One design must serve both ends of a robot track's bed, where it ties the two beams together. At one end a further bed may be bolted on; at the other stands a connector panel.

- Datum: bed centre line (x) and the bed's end face (y), seen from above with the end face toward you.
- Beam undersides: x = 210 to 330 on both sides, 60 mm above the floor. The bed can be lowered by 10.
- Joining bolts: six M16 from above, at x = -70, 0, 70 and y = 25, 95.
- Panel: M6 screws at x = -185 and -85, y = 45. Earth screw M5 at x = -190, y = 70.
- Load: up to 18.5 kN along the track through the joining bolts.
- 120 a year.

With 50 mm left under the beams at the lowest setting, a flat plate beneath them is the simplest tie. It is laser-cut S235, 680 x 125 x 25, with 8 mm corners. It stands 10 mm proud of each beam's outer face, which gives a ledge for a fillet weld.

The thickness comes from the threads: 25 mm gives an M16 bolt about one and a half diameters of engagement, so no nuts are needed in the narrow gap above the floor. Shared by six bolts, 18.5 kN is 3.1 kN each.

Both ends get the same holes, so there is only one part to stock. The joining threads are cut after welding, when the plate has stopped moving.

The part in CadQuery (millimetres):

```python
"""End tie."""

import cadquery as cq


def grid(xs, ys):
    return [(x, y) for x in xs for y in ys]


def pair(half, middle=0):
    return (middle - half, middle + half)


bed_len = 4100
tie_w, tie_len, tie_t = 680, 125, 25
joint_at = grid((-70, 0, 70), (25, 95))
tie_holes = [(16, joint_at)]
panel_x = 135
panel_y = bed_len - 5
panel_screw_at = grid(pair(50, panel_x), (panel_y - 40,))
bed_earth_at = (190, bed_len - 70)
tie_panel_holes = [(d, [(-x, bed_len - y) for x, y in at]) for d, at in ((6, panel_screw_at), (5, [bed_earth_at]))]  # both ties are drilled alike

tie = (
    cq.Workplane("XY")
    .box(tie_w, tie_len, tie_t, centered=(True, False, False))
    .edges("|Z")
    .fillet(8)
)
for d, at in tie_holes + tie_panel_holes:
    tie = tie.faces(">Z").workplane(origin=(0, 0, 0)).pushPoints(at).hole(d)

result = tie
```
